Inside a robot's wrist, two shafts in line have to turn as one: a short bevel-gear shaft and the long shaft from the elbow. Counting toward the elbow from the elbow-side face of the bevel shaft's ball bearing, that shaft has a Ø20.01 journal to 12 mm and a spline from 23 to 39 mm; the long shaft has the same spline, 17 teeth of module 1, from 45 to 75 mm and a Ø19 shoulder at 86 mm. The bearing's inner ring, bore 20 mm, must be held in place, and the long shaft has to slide in last with about 0.5 mm of end float. All this turns inside a 29 mm bore that moves at another speed, and whatever joins the shafts has to come in from the elbow's side, through that bore's splined mouth, which is 24.8 mm across the tips of its teeth. Peak torque is 21 N m, reversing, at 2,300 rpm, and 1,500 are wanted yearly.

One sleeve does all three jobs. Its first 14 mm are bored to 19.98 mm and press onto the journal with 0.03 mm of grip, so its end face holds the bearing's ring without a nut or clip. The press fit also keeps the sleeve in place when the long shaft is drawn out.

The rest is a single broached spline that takes both shafts, so the teeth line up by themselves. The sleeve is 85.5 mm long and ends 0.5 mm short of the long shaft's shoulder, which is the float asked for.

An outside diameter of 24 mm passes the splined mouth with 0.4 mm to spare all round. It leaves 2.5 mm of air to the bore around it and 2.35 mm of wall over the spline. At 21 N m that wall sees about 13 MPa. In 42CrMo4 the teeth stand the reversing load without case-hardening, so turning and broaching finish the part. Chamfers of 0.6 mm in the bore's mouths lead the shafts in.

The part in build123d (millimetres):

```python
"""Coupling."""

import math
from typing import NamedTuple
from build123d import *

CENTRE = ((0, 0),)


def point(side, level, u=0, v=0):
    place = [u, v]
    place.insert("XYZ".index(side[-1]), level)
    return tuple(place)


def sense(side):
    return -1 if side[0] == "-" else 1


def on(side, level, u=0, v=0):
    """A place on a face, with z pointing out of it."""
    return Plane(point(side, level, u, v), x_dir=point(side, 0, 1), z_dir=point(side, sense(side))).location


def polar(radius, angle, at=(0, 0)):
    return (at[0] + radius * math.cos(math.radians(angle)), at[1] + radius * math.sin(math.radians(angle)))


def oblong(u0, u1, v0, v1, radius=0):
    return ((u0, v0, radius), (u1, v0, radius), (u1, v1, radius), (u0, v1, radius))


class Round(NamedTuple):
    """A turned shape along z: chains of (radius, z) outside and inside, and grooves (diameter, from, to)."""
    outside: tuple
    inside: tuple = ()
    necks: tuple = ()
    grooves: tuple = ()

    @property
    def ends(self):
        return self.outside[0][1], self.outside[-1][1]


def steps(start, *lengths, edge=0.3):
    """A chain through (diameter, end) steps with its outer corners chamfered; a negative edge is for a bore."""
    chain, sizes = [], [d for d, _ in lengths]
    for k, (d, end) in enumerate(lengths):
        free = [d > 0 and (j in (-1, len(sizes)) or (d - sizes[j]) / edge > 4) for j in (k - 1, k + 1)]
        chain += [(d / 2 - edge, start), (d / 2, start + abs(edge))] if free[0] else [(d / 2, start)]
        chain += [(d / 2, end - abs(edge)), (d / 2 - edge, end)] if free[1] else [(d / 2, end)]
        start = end
    return tuple(chain)


class Teeth(NamedTuple):
    """Involute teeth of 20 degrees between two levels."""
    module: float
    count: int
    start: float
    end: float
    play: float = 0  # of a spline in its hub, along the flanks

    @property
    def tip(self):
        return round(self.module * (self.count + 2), 3)

    @property
    def minor(self):
        """Bore of the hub that takes these teeth as a spline."""
        return round(self.module * (self.count - 2), 3)


FOREARM = 1248
SNUG = 0.02
SLIDING_PLAY = 0.1
J4_PLANE, J5_PLANE, J6_PLANE = 188, 164, 140  # rear faces of the three gear trains
SPLINE = 30  # length
J4_SPLINE, J5_SPLINE, J6_SPLINE = (Teeth(module, count, 0, long, SLIDING_PLAY) for module, count, long in (
    (1, 38, SPLINE), (0.8, 33, 22), (1, 17, SPLINE)))  # the wrist takes up J6's spline 8 before J5's
RUN_OUT = 11  # neck behind a spline, for the hob
J4_HUB, J5_HUB, J6_HUB = 93, 74, 63  # where each gear's spline ends
END_FLOAT = 0.5  # each shaft is trapped between its own gear and its own hub in the wrist
J4_SHAFT, J5_SHAFT, J6_SHAFT = ((plane + hub - spline.end - RUN_OUT, end, hole) for plane, hub, spline, end, hole in (  # from, to, bore
    (J4_PLANE, J4_HUB, J4_SPLINE, 957, 31), (J5_PLANE, J5_HUB, J5_SPLINE, 1074.5, 21), (J6_PLANE, J6_HUB, J6_SPLINE, 1118, 11)))
TAIL_BEARING = (78, 85)
TAIL_END = 97
COUPLING_END = FOREARM - J6_SHAFT[1] - END_FLOAT + SPLINE + RUN_OUT - TAIL_BEARING[1]
COUPLING = Round(steps(0, (24, COUPLING_END)), steps(0, (20 - SNUG, TAIL_END - TAIL_BEARING[1] + 2), (J6_SPLINE.minor, COUPLING_END), edge=-0.6))


def outline(corners, place):
    """A closed wire through the corners, filleted where they have a radius; place maps (u, v) into space."""
    bends = []
    for before, here, after in zip(corners[-1:] + corners[:-1], corners, corners[1:] + corners[:1]):
        at, radius = Vector(place(*here[:2])), here[2] if len(here) > 2 else 0
        back, ahead = ((Vector(place(*other[:2])) - at).normalized() for other in (before, after))
        half = math.radians(back.get_angle(ahead)) / 2
        reach = radius / math.tan(half)
        bends.append((at + back * reach, at + (back + ahead).normalized() * (radius / math.sin(half) - radius), at + ahead * reach) if radius else (at,))
    edges = []
    for bend, following in zip(bends, bends[1:] + bends[:1]):
        edges += [Edge.make_three_point_arc(*bend)] if len(bend) == 3 else []
        edges.append(Edge.make_line(bend[-1], following[0]))
    return Wire(edges)


def slab(axis, start, end, corners, edge=0, mode=Mode.ADD, frame=Location()):
    """Extrudes an outline between two levels, and rounds the edges of both ends."""
    with BuildPart(mode=Mode.PRIVATE) as body:
        extrude(Face(outline(corners, lambda u, v: point(axis, start, u, v))), end - start, dir=point(axis, 1))
        if edge:
            rims = body.edges().group_by(getattr(Axis, axis))
            fillet(rims[0] + rims[-1], edge)
    add(frame * body.part, mode=mode)


def spin(axis, corners, at=(0, 0), mode=Mode.ADD):
    """Revolves an outline of (radius, level) about an axis through at."""
    section = Face(outline(tuple(corners), lambda r, level: point(axis, level, at[0] - r, at[1])))
    revolve(section, Axis(point(axis, 0, *at), point(axis, 1)), mode=mode)


def boss(axis, start, end, d, spots=CENTRE, mode=Mode.ADD, frame=Location()):
    with Locations(*[frame * on(axis, (start + end) / 2, *spot) for spot in spots]):
        Cylinder(d / 2, abs(end - start), mode=mode)


def bore(axis, start, end, d, spots=CENTRE):
    boss(axis, start, end, d, spots, Mode.SUBTRACT)


def turn(shape):
    inside = shape.inside or ((0, shape.outside[0][1]), (0, shape.outside[-1][1]))
    spin("Z", shape.outside + inside[::-1])
    for d, start, end in shape.necks:
        spin("Z", oblong(d / 2, d, start, end), mode=Mode.SUBTRACT)
    for d, start, end in shape.grooves:
        bore("Z", start, end, d)


def half_tooth(module, count, radius, backlash):
    """Half the angle that an involute tooth takes up at a radius, in degrees."""
    base = module * count / 2 * math.cos(math.radians(20))
    involute = lambda angle: math.tan(angle) - angle
    return math.degrees((math.pi / 2 - backlash / module) / count + involute(math.radians(20)) - involute(math.acos(min(base / radius, 1))))


def spline_hole(teeth):
    """Corners of the broached hole that takes a spline."""
    radii = [teeth.module * (teeth.count / 2 + height) for height in (-1.2, -0.45, -0.15, 0.25, 0.7, 1.15)]
    flank = [(r, half_tooth(teeth.module, teeth.count, r, 0)) for r in radii]
    tooth = [(r, -a) for r, a in flank] + flank[::-1]
    return tuple(polar(r, a + 360 * k / teeth.count) for k in range(teeth.count) for r, a in tooth)


def broach(teeth, start, end):
    slab("Z", start, end, spline_hole(teeth), mode=Mode.SUBTRACT)


with BuildPart() as sleeve:
    turn(COUPLING)
    broach(J6_SPLINE, 0, COUPLING.outside[-1][1])

result = sleeve.part
```
